Three feet carry and locate the base plate in a spectrophotometer's sample chamber, where liquids get spilled. Design one foot; at three per instrument we need 6,000 a year.

Heights are from the chamber floor's top face.
- **Floor:** painted steel, 2 mm thick, with a round hole for each foot. One hole is 4.3 mm and locates; the other two are 4.8 mm and give room. A foam sheet seals the holes from below and must not be pushed away.
- **Base plate:** 7.8 mm thick, with an M4 thread right through for each foot. Its top must be 12 mm up, and nothing may stand above it.
- **Load:** a finger-tight M4 screw pulls the plate down, with about 300 N mm / (0.2 x 4 mm) = 375 N over all the feet.

The plate lifts off for cleaning. Water and 70% ethanol reach the feet and may stand round them.

The foot has to set a height, find a hole and screw into the plate. All of that is round, so it is turned from bar in one chucking, which keeps stud, shoulder and spigot in line. Stainless steel stands up to water and ethanol without a coating that would alter the height.

The body is 12 - 7.8 = 4.2 mm high. At 14 mm across it bears on about 136 mm² round a 4.8 mm hole. Even if one foot took the whole 375 N, that is 2.8 N/mm², harmless to the floor.

The spigot is 4 mm across, 0.3 mm under the locating hole, so the plate drops in by hand. It is 1.8 mm long and stops short of the foam under the 2 mm floor.

The M4 stud stands 7 mm into the 7.8 mm plate, so its end stays below the top. A neck 3 mm across and 1.3 mm long lets the thread run out and the shoulder seat fully.

The part in build123d (millimetres):

```python
"""Base foot. Its spigot stands in a hole of the well's floor."""

from build123d import *

STAGE_LIFT = 4.2
UP = (Align.CENTER, Align.CENTER, Align.MIN)


def turned(*steps):
    """A round body along z from (diameter, from, to) steps; a negative diameter is a bore."""
    with BuildPart() as body:
        for d, a, b in steps:
            with Locations((0, 0, min(a, b))):
                Cylinder(abs(d) / 2, abs(b - a), align=UP, mode=Mode.ADD if d > 0 else Mode.SUBTRACT)
    return body.part


BASE_FOOT_D, FOOT_STUD, SPIGOT, RELIEF = 14, 7, 1.8, 1.3

result = turned((4, -SPIGOT, 0), (BASE_FOOT_D, 0, STAGE_LIFT), (3, STAGE_LIFT, STAGE_LIFT + RELIEF), (4, STAGE_LIFT + RELIEF, STAGE_LIFT + FOOT_STUD))
```
